Beside each battery of a drone, a power socket must stand where the crew can plug in with one hand. This part holds it on the floor.

Datum: floor top, at the middle of the socket's mating face; x points away from the battery. Sizes in mm.

- Socket body: 13 wide, 28 high, 18 deep, centred 28 above the floor, mating face at x = 0.
- Two stiff 5.5 diameter leads leave its back.
- Floor: two M3 threaded inserts at x = 13, y = ±11. They are reached only from above, with the socket in place.
- Plugging and unplugging: 60 N along x.
- A hatch frame may lie at y = 30 or y = −30, since the part serves both sides of the hull.
- 10 a year; dry bay.

Pushing a plug in is the hard case: 60 N acts 28 mm up, and the part tips over its rear edge. With a foot 20 mm long that edge is 7 mm behind the screws, so they hold 60 × 28 / 7 = 240 N, or 120 N each.

The socket passes through a 13.4 × 28.4 mm opening in an upright plate 4 mm thick. Epoxy on roughened faces fills the 0.2 mm gap all round and holds it both ways: 60 N on 2 × (13 + 28) × 4 = 328 mm² is 0.18 MPa. Two 3 mm gussets along the outer edges carry the bending into a 4.5 mm foot. They stand 32 mm apart, which leaves room for the socket, its leads and a straight driver onto each screw.

The part is symmetrical about its middle, so one shape serves both sides of the hull when turned round. I print it in PA12, which insulates and gives plate, foot and gussets in one piece.

The part in build123d (millimetres):

```python
"""Plug bracket."""

from build123d import *

CUT_PLAY = 0.2
FOOT_T = 4.5  # thickness of the foot
MAIN_PLUG = (18, 13, 28)
MAIN_PLUG_Z = 28
BRACKET = (20, 38, 50)
BRACKET_T = 4
GUSSET_T, GUSSET_H = 3, 38
BRACKET_SCREWS = [(13, -11), (13, 11)]
CLEAR = {3: 3.4, 4: 4.5, 5: 5.5, 6: 6.6, 8: 9}  # clearance holes


def grown(size, by):
    return [v + 2 * by for v in size]


with BuildPart() as bracket:
    Box(BRACKET_T, *BRACKET[1:], align=(Align.MIN, Align.CENTER, Align.MIN))
    fillet(bracket.edges().filter_by(Axis.X).group_by(Axis.Z)[-1], 10)
    Box(*BRACKET[:2], FOOT_T, align=(Align.MIN, Align.CENTER, Align.MIN))
    for side in (1, -1):  # gussets
        with BuildSketch(Plane.XZ.offset(side * (BRACKET[1] - GUSSET_T) / 2)):
            Polygon((BRACKET_T, FOOT_T), (BRACKET[0], FOOT_T), (BRACKET_T, GUSSET_H), align=None)
        extrude(amount=GUSSET_T / 2, both=True)
    with BuildSketch(Plane.YZ):
        with Locations((0, MAIN_PLUG_Z)):
            Rectangle(*grown(MAIN_PLUG[1:], CUT_PLAY))
    extrude(amount=BRACKET_T, mode=Mode.SUBTRACT)
    with Locations(*BRACKET_SCREWS):
        Hole(CLEAR[3] / 2)

result = bracket.part
```
